A nut is wanted to clamp a propeller on its stud, at the very top of a rotor that spins at up to 6,800 rpm. The stud is M6 × 1, right-handed, and stands 8.5 mm above a washer 15 mm across. Inspectors change propellers in the field and carry only a 2.4 mm steel pin as a tool. Hands and straps come near it when the craft is parked, so nothing should catch. Up to 30 mm of height is free, and the yearly need is 1,000.

Nothing may catch and the only tool is a pin, so I drop the hexagon and make a smooth bullet, turned from 6061-T6 bar to keep the rotating mass low. It is 12 mm across, inside the washer's edge, and 16.5 high. A 2 mm straight skirt runs into one long arc and then a ball of 2.5 mm radius at the tip.

The M6 thread is 10 mm deep in a hole drilled to 12, so the stud's 8.5 mm never bottoms and the nut always clamps. A 2.5 mm cross hole takes the pin. Its centre is 12 mm up, which puts its lower edge at 10.75 mm, clear of both the thread and the end of the stud.

The model, in CadQuery:

```python
"""Bullet nut."""

import math
import cadquery as cq

DRAFT = 1
STUD_D = 6
STUD_PITCH = 1
NUT_D, NUT_H, NUT_SKIRT, NUT_TIP_R = 12, 16.5, 2, 2.5
NUT_THREAD, NUT_DRILL, TOMMY_D, TOMMY_Z = 10, 12, 2.5, 12


def lean(height, angle=DRAFT):
    return height * math.tan(math.radians(angle))


def nut_flank():
    """The nut's flank is one arc from the skirt into the ball at its tip: the arc's radius, and where the two meet."""
    rise, half = NUT_H - NUT_TIP_R - NUT_SKIRT, NUT_D / 2
    r = (rise ** 2 + half ** 2 - NUT_TIP_R ** 2) / (2 * (half - NUT_TIP_R))
    return r, (NUT_TIP_R * (r - half) / (r - NUT_TIP_R), NUT_SKIRT + rise * r / (r - NUT_TIP_R))


meet = nut_flank()[1]
nut = (
    cq.Workplane("XZ")
    .moveTo(0, 0)
    .lineTo(NUT_D / 2, 0)
    .lineTo(NUT_D / 2, NUT_SKIRT)
    .tangentArcPoint(meet, relative=False)
    .tangentArcPoint((0, NUT_H), relative=False)
    .close()
    .revolve(360, (0, 0, 0), (0, 1, 0))
)
nut = nut.cut(cq.Workplane("XY").circle(STUD_D / 2).extrude(NUT_THREAD))  # M6
nut = nut.cut(cq.Workplane("XY").circle((STUD_D - STUD_PITCH) / 2).extrude(NUT_DRILL))
nut = nut.cut(
    cq.Workplane(
        obj=cq.Solid.makeCone(
            (STUD_D - STUD_PITCH) / 2, 0, lean((STUD_D - STUD_PITCH) / 2, 20), cq.Vector(0, 0, NUT_DRILL)
        )
    )
)
nut = nut.cut(
    cq.Workplane("XZ").center(0, TOMMY_Z).circle(TOMMY_D / 2).extrude(NUT_D / 2, both=True)
)  # for the tommy bar

result = nut
```
